- Right side of a welded weather hood over a robot's electronics. Lengths are from the hood's middle, heights from its lower edge, in mm.
- It joins a 2 mm centre strip of the same hood that runs from front to rear. The strip's outer profile is (550, 0), (550, 129), (286, 294), (200, 294), (-550, 129), (-550, 0).
- The strip is 237 wide each side of centre up to height 129, and narrows to 172 at the ridge.
- Underneath, a hollow rubber seal 8 wide is stuck on, from 223 to 231 off centre.
- Guides inside the hood end at 222 off centre, and steer it as it is lowered.
- Two 2 mm ribs cross the hood inside, with their front faces at 476 and -300, from 13 to 79 high. Their ends are welded to the skirt.
- Two people lift the hood by hand. It stands in rain, dust and hosing, and is painted and seen.
- 40 a year.

Two people lift the hood, so I keep to 2 mm aluminium; 5052 bends and welds well. Skirt, leaning facet and lip come from one laser-cut sheet with two bends, which leaves only the seams to the centre strip and the ends of the two ribs to weld.

The skirt rises 129 to the first bend. From there the facet leans in by 21.5 degrees, since it comes in 65 over a rise of 165. Its upper edges are set back by one sheet thickness, so they lie under the strip's edges: the strip covers the joint, and the seam can be welded and ground from outside.

At the bottom a 14 mm lip turns inward. The bend takes 4 of it and leaves 10 flat, enough for the 8 mm seal. The lip ends 1 mm outside the guides, so it also centres the hood on its way down. It is cut away at both ends, where the centre strip's own lips pass. That cut alone would leave an opening 12.5 long and 2.5 high above each of the strip's lips, where rain and hose water would get in. So a straight tongue of the skirt, 12 long, comes down onto the strip's lip, and a slit of 0.5 parts it from the bend.

The facet's upper edges run right out to the skirt's ends. Trimming its thin tips back would leave openings 6 long and up to 3.6 high in front, and 16 long and up to 2.9 high at the rear. The skirt backs the tips, so there is no sharp point to burn away in welding, and only 1.6 is cut off each corner to clear the strip's bend. The slits that remain are under 0.7 wide; they are welded shut and ground with the seams before painting.

The part in CadQuery (millimetres):

```python
"""Hood side right. Lip, skirt and leaning facet; its upper edges lie under the centre strip's.
x runs forward from the hood's middle, the right side is at -y, and the hood's lower edge is at z = 553."""

import math
import cadquery as cq

HOOD_HALF, HOOD_END, HOOD_BOTTOM, EAVE_Z, HOOD_T = 237, 550, 553, 682, 2
RIDGE_X, KNEE_X, RIDGE_Z, RIDGE_HALF = 286, 200, 847, 172
FACET_LEAN = math.atan2(HOOD_HALF - RIDGE_HALF, RIDGE_Z - EAVE_Z)
HOOD_PATH = [(HOOD_END, HOOD_BOTTOM), (HOOD_END, EAVE_Z), (RIDGE_X, RIDGE_Z), (KNEE_X, RIDGE_Z), (-HOOD_END, EAVE_Z), (-HOOD_END, HOOD_BOTTOM)]
HOOD_LIP = 14


def outline(corners):
    """A closed sketch through corners (u, v) or (u, v, radius)."""
    sketch = cq.Sketch().polygon([c[:2] for c in corners + corners[:1]])
    for c in corners:
        if len(c) > 2 and c[2]:
            sketch.reset().vertices(cq.selectors.NearestToPointSelector((c[0], c[1], 0))).fillet(c[2])
    return sketch.reset()


def inset(path, t):
    """The open path moved by t to its left."""
    lefts = [cq.Vector(a[1] - b[1], b[0] - a[0]).normalized() for a, b in zip(path, path[1:])]
    ways = [lefts[0], *[(m + n) * (1 / (1 + m.dot(n))) for m, n in zip(lefts, lefts[1:])], lefts[-1]]
    return [(p[0] + w.x * t, p[1] + w.y * t) for p, w in zip(path, ways)]


def folded(path, t):
    """The section of a bent sheet. path is its outside and turns left; the inner radius is one thickness."""
    radii = [0, *[t] * (len(path) - 2), 0]
    return outline([(*p, 2 * r) for p, r in zip(path, radii)] + [(*p, r) for p, r in zip(inset(path, t), radii)][::-1])


facet = cq.Plane(origin=(0, -HOOD_HALF, EAVE_Z), xDir=(1, 0, 0), normal=(0, -math.cos(FACET_LEAN), math.sin(FACET_LEAN)))
front, ridge, knee, rear = [(x, (z - EAVE_Z) / math.cos(FACET_LEAN)) for x, z in inset(HOOD_PATH, HOOD_T)[1:5]]
end, lip, notch = HOOD_END - HOOD_T, HOOD_END - HOOD_LIP, HOOD_BOTTOM + 2 * HOOD_T + 0.5
corner = 1.6  # cut off the upper corners, to clear the strip's bends
tips = (end - corner, corner - end)

section = folded([(-RIDGE_HALF, RIDGE_Z), (-HOOD_HALF, EAVE_Z), (-HOOD_HALF, HOOD_BOTTOM), (HOOD_LIP - HOOD_HALF, HOOD_BOTTOM)], HOOD_T)
side = cq.Workplane("YZ").placeSketch(section).extrude(end, both=True)

notches = (
    cq.Workplane("XY")
    .box(end - lip + 0.5, HOOD_HALF, notch - HOOD_BOTTOM, centered=False)
    .translate((lip - 0.5, -HOOD_HALF, HOOD_BOTTOM))
    .mirror("YZ", union=True)
)
# closes the skirt down to the strip's lip
tongues = (
    cq.Workplane("XY")
    .box(end - lip, HOOD_T, notch - HOOD_BOTTOM - HOOD_T, centered=False)
    .edges("|Y").edges(">X").edges("<Z").fillet(HOOD_T)
    .translate((lip, -HOOD_HALF, HOOD_BOTTOM + HOOD_T))
    .mirror("YZ", union=True)
)
side = side.cut(notches).union(tongues)

rise = [(x, a[1] + (b[1] - a[1]) * (x - a[0]) / (b[0] - a[0])) for x, a, b in zip(tips, (front, rear), (ridge, knee))]
edge = [(-end, rear[1] - corner), rise[1], (*knee, 8), (*ridge, 8), rise[0], (end, front[1] - corner)]  # follows the strip's underside to both ends
above = cq.Workplane(facet).placeSketch(outline(edge + [(end, 200), (-end, 200)])).extrude(5, both=True)

result = side.cut(above)
```
